Something has to join the robot's lifting door to its hinge shaft. Datum: the shaft's axis at the robot's middle, door shut.

The door has four bosses for 4.2 mm tapping screws, their faces 113 mm in front of the axis, at ±70 and 36 and 54 below it. The shaft's ends are 10 mm round with level flats 8 mm apart. Spacers on it end at ±88, and an M5 screw with a 15 mm washer closes each end. The door comes on from the front with this piece already fitted.

A fixed plate lies 27 to 30 below the axis. It has slots 8 mm wide, centred at ±89.5, which are open at its front edge, there about 42 in front of the axis, and end 17 behind. About 40 in front, a stop 1 mm above axis height must end the swing just past 85°.

Orders stand below, so keep within 75 mm under the axis. The drive gives 2 N m. 2,000 a year.

The plate lies between the door's screws and the shaft, so the arms must go under it and come up through its slots. That gives them a swan neck.

One 3 mm steel blank, laser cut and bent twice, forms a bar with an arm at each end. Both forks come from the same cut, and no joint lies between them. The bar is 38 mm high and takes the four screws. The arms run at ±88 to ±91, against the spacers, with 2.5 mm free on each side in the slots. Their lowest edge is 66 mm under the axis.

The neck is 14 mm wide, with its front edge 3 mm ahead of the axis. With the door open this edge lies nearly level, just under the stop.

The forks open to the rear, since the door arrives from the front. They are 8.2 mm wide for the 8 mm flats. Powder coat protects the steel, which guests can see.

The forks can't take that coat. At 0.06 to 0.1 mm a face it uses up 0.12 to 0.2 mm of their 0.2 mm play, and under the washers it creeps and lets the screws go slack. So heatproof tape masks the top 20 mm of each arm, and both forks stay bare, in the whole slot and on both faces. The mask ends 9 mm under the axis, 1.5 mm beyond the washer's edge. The bare steel lies out of sight under the robot's cap, and is wiped with rust-preventing oil once the coat is baked.

CAD program (CadQuery, mm):

```python
"""Door carrier. A bar behind the door's brow with two swan-neck arms, whose forks slide onto the shaft's flats.

The shaft's axis lies at y = -47, z = 910; the front is toward -y.
Powder-coated, but for the top 20 mm of each arm: mask it, so that both forks stay bare, and oil it after baking.
"""

import math

import cadquery as cq

HINGE_Y = -47
HINGE_Z = 910
JOURNAL_D = 10.01
SHAFT_FLATS = 8
ARM_X, ARM_T, ARM_HUB, ARM_Z = 88, 3, 11, (844, 882)
BAR_Y, DOOR_BOSSES = -160, [(x, z) for x in (-70, 70) for z in (856, 874)]
CLEAR = {3: 3.4, 4: 4.5, 5: 5.5, 6: 6.6}

x, y = ARM_X + ARM_T, BAR_Y + ARM_T
back, neck, low, high = HINGE_Y + ARM_HUB, HINGE_Y - 3, *ARM_Z

# The sheet, bent at an inner radius of its thickness
carrier = (
    cq.Workplane("XY", origin=(0, 0, low))
    .polyline([(-x, back), (-x, BAR_Y), (x, BAR_Y), (x, back), (ARM_X, back), (ARM_X, y), (-ARM_X, y), (-ARM_X, back)])
    .close()
    .extrude(80)
    .edges("|Z").filter(lambda e: abs(e.Center().y - y) < 0.1).fillet(ARM_T)
    .edges("|Z and <Y").fillet(2 * ARM_T)
)

# The outline from the side
arm = (
    cq.Workplane("YZ", origin=(-100, 0, 0))
    .polyline([
        (BAR_Y - 5, low), (back, low), (back, HINGE_Z + ARM_HUB), (HINGE_Y - ARM_HUB, HINGE_Z + ARM_HUB),
        (HINGE_Y - ARM_HUB, HINGE_Z - 10), (neck, HINGE_Z - 20), (neck, low + 13), (HINGE_Y - 52, low + 13),
        (BAR_Y + 26, high), (BAR_Y - 5, high),
    ])
    .close()
    .extrude(200)
    .edges(cq.selectors.NearestToPointSelector((0, back, low))).fillet(18)
    .edges(cq.selectors.NearestToPointSelector((0, neck, low + 13))).fillet(7)
    .edges("|X and >Z").fillet(5)
)

# The fork: a slot over the shaft's flats, with a round end for the journal
r, h = JOURNAL_D / 2 + 0.1, SHAFT_FLATS / 2 + 0.1
end = math.sqrt(r**2 - h**2)
fork = (
    cq.Workplane("YZ", origin=(-100, HINGE_Y, HINGE_Z))
    .moveTo(20, h)
    .lineTo(-end, h)
    .threePointArc((-r, 0), (-end, -h))
    .lineTo(20, -h)
    .close()
    .extrude(200)
)

holes = (
    cq.Workplane("XZ", origin=(0, BAR_Y, 0))
    .pushPoints(DOOR_BOSSES)
    .circle(CLEAR[4] / 2)
    .extrude(5, both=True)
)

result = carrier.intersect(arm).cut(fork).cut(holes)
```
